This core carries the flux in the rotor of a small four-pole induction motor, which drives a vacuum pump at about 1,400 rpm on 50 Hz and must run quietly, as the whole pump may make 60 dB(A) at 1 m. It turns in a stator 65 mm long with a 54 mm bore and 24 slots, and it is shrunk on a shaft seat of 20.04 mm diameter and 68 mm length, through which it passes torque peaks of 2 N m. An aluminium cage is die-cast into it, with end rings from 31 to 52 mm in diameter on both faces; 20,000 cores are needed a year.

Flux, cage and shaft all meet in this part. It is a stack of stamped and interlocked 0.5 mm electrical steel sheets, which keeps eddy currents small.

- **Outside:** 53.3 mm, ground after the cage is cast. This leaves an air gap of 0.35 mm.
- **Slots:** 22 against the stator's 24, so the teeth cannot all line up and hold the rotor at standstill. They twist by 15°, one stator slot, which evens out torque and noise.
- **Teeth:** parallel, 3.5 mm wide. The ring of steel inside the slots is 6.3 mm deep. It carries half a pole's flux, worth 22 / 8 x 3.5 x 2 / π = 6.1 mm of tooth.
- **Bridge:** the slots are closed by 0.87 mm of steel, which keeps the molten aluminium in. They lie between 32.7 and 51.6 mm in diameter, so every bar runs fully into the end rings.
- **Bore:** 20 mm, for 0.04 mm of shrink on the seat.

The part in FreeCAD (millimetres):

```python
"""Rotor core."""

import math
import FreeCAD as App
import Part
from FreeCAD import Vector

STACK_L = 65
STATOR_BORE = 54
SLOTS = 24
AIR_GAP = 0.35
BARS = 22
BAR_R = (17, 24.1)
ROTOR_TOOTH_W = 3.5
SKEW = 360 / SLOTS
ROTOR_BORE = 20


def bar_outline(z):
    """One rotor slot along +x, between parallel teeth."""
    half = math.pi / BARS
    r_in, r_out = [r * math.sin(half) - ROTOR_TOOTH_W / 2 for r in BAR_R]
    # the flanks run tangent to both end arcs
    x_in = BAR_R[0] - r_in * math.sin(half)
    y_in = r_in * math.cos(half)
    x_out = BAR_R[1] - r_out * math.sin(half)
    y_out = r_out * math.cos(half)
    a = Vector(x_in, -y_in, z)
    b = Vector(x_in, y_in, z)
    c = Vector(x_out, y_out, z)
    d = Vector(x_out, -y_out, z)
    return Part.Wire([
        Part.Arc(a, Vector(BAR_R[0] - r_in, 0, z), b).toShape(),
        Part.makeLine(b, c),
        Part.Arc(c, Vector(BAR_R[1] + r_out, 0, z), d).toShape(),
        Part.makeLine(d, a),
    ])


def rotor_bars():
    """Skewed by one stator slot, for an even, quiet run."""
    bottom = Vector(0, 0, -STACK_L / 2)
    spine = Part.Wire([Part.makeLine(bottom, Vector(0, 0, STACK_L / 2))])
    helix = Part.makeHelix(STACK_L * 360 / SKEW, STACK_L, 1)
    helix.translate(bottom)
    sweep = Part.BRepOffsetAPI.MakePipeShell(spine)
    sweep.setAuxiliarySpine(helix, False, 0)
    sweep.add(bar_outline(-STACK_L / 2))
    sweep.build()
    sweep.makeSolid()
    bar = sweep.shape()
    return [bar.rotated(Vector(0, 0, 0), Vector(0, 0, 1), i * 360 / BARS) for i in range(BARS)]


stock = 0.0

base = Vector(0, 0, -STACK_L / 2)
core = Part.makeCylinder(STATOR_BORE / 2 - AIR_GAP + stock, STACK_L, base)
core = core.cut(Part.makeCylinder(ROTOR_BORE / 2 - stock, STACK_L, base))
core = core.cut(rotor_bars())

result = core
Part.show(result)
```
